A driverless stacker has two hollow legs, and each needs a cross wall where its closed box ends and the open wheel bay begins. Measured from the floor and the leg's centre line, the leg's side walls stand 190 mm either side and run from 30 to 335 mm high, with a top plate above; a 16 mm square conduit lies against the outer wall, its centre 114 mm up. A 10 mm cable passes at the centre line, 121 mm up, and a 6 mm cable 225 mm up, 95 mm off centre: outward in the right leg, inward in the left. A toe jack under the lower edge lifts up to 15 kN, and 120 are needed a year.

The wall must tie both side walls together, let cables through and stand on a jack. It is a 12 mm S355 plate, 380 x 305 mm, laser-cut with all its openings and welded in.

The window is 240 x 170 mm and centred, so that one plate suits both legs although the thin cable changes sides. Its 40 mm corners avoid sharp notches. It leaves 70 mm at each side (53 at the conduit's notch), 75 above and 60 below.

The lower strip is the weak place. With 15 kN in the middle of the 240 mm opening, and no help from its ends, it bends to 900 N m / 7,200 mm³ = 125 MPa, which S355 carries.

A notch 17 mm deep and 18 mm high in the outer edge passes the conduit with 1 mm to spare, so the conduit can run through in one length.

CAD program (CadQuery, mm):

```python
"""Leg rib, drawn flat: x runs outward from the truck's middle, with the leg's centre line at x = 895, and y is the height above the floor."""

import cadquery as cq


def pair(half, centre=0):
    return (centre - half, centre + half)


HALF = 1097
SILL = 30
UNDER = 335
WALL = 12
LEG_IN = 693
LEG_Y = (LEG_IN + WALL + HALF - WALL) / 2
RIB_WINDOW = (*pair(120, LEG_Y), 90, 260, 40)
CONDUIT = 16
SCANNER_TOP = 138
SCANNER_Z = SCANNER_TOP - 24


def slab(u0, u1, v0, v1, r=0):
    """A plate of the wall's thickness on XY, with corner radius r."""
    plate = cq.Workplane("XY", origin=(u0, v0, 0)).box(u1 - u0, v1 - v0, WALL, centered=False)
    return plate.edges("|Z").fillet(r) if r else plate


result = (
    slab(LEG_IN + WALL, HALF - WALL, SILL, UNDER)
    .cut(slab(*RIB_WINDOW))
    .cut(slab(HALF - WALL - CONDUIT - 1, HALF, *pair(CONDUIT / 2 + 1, SCANNER_Z)))
)
```
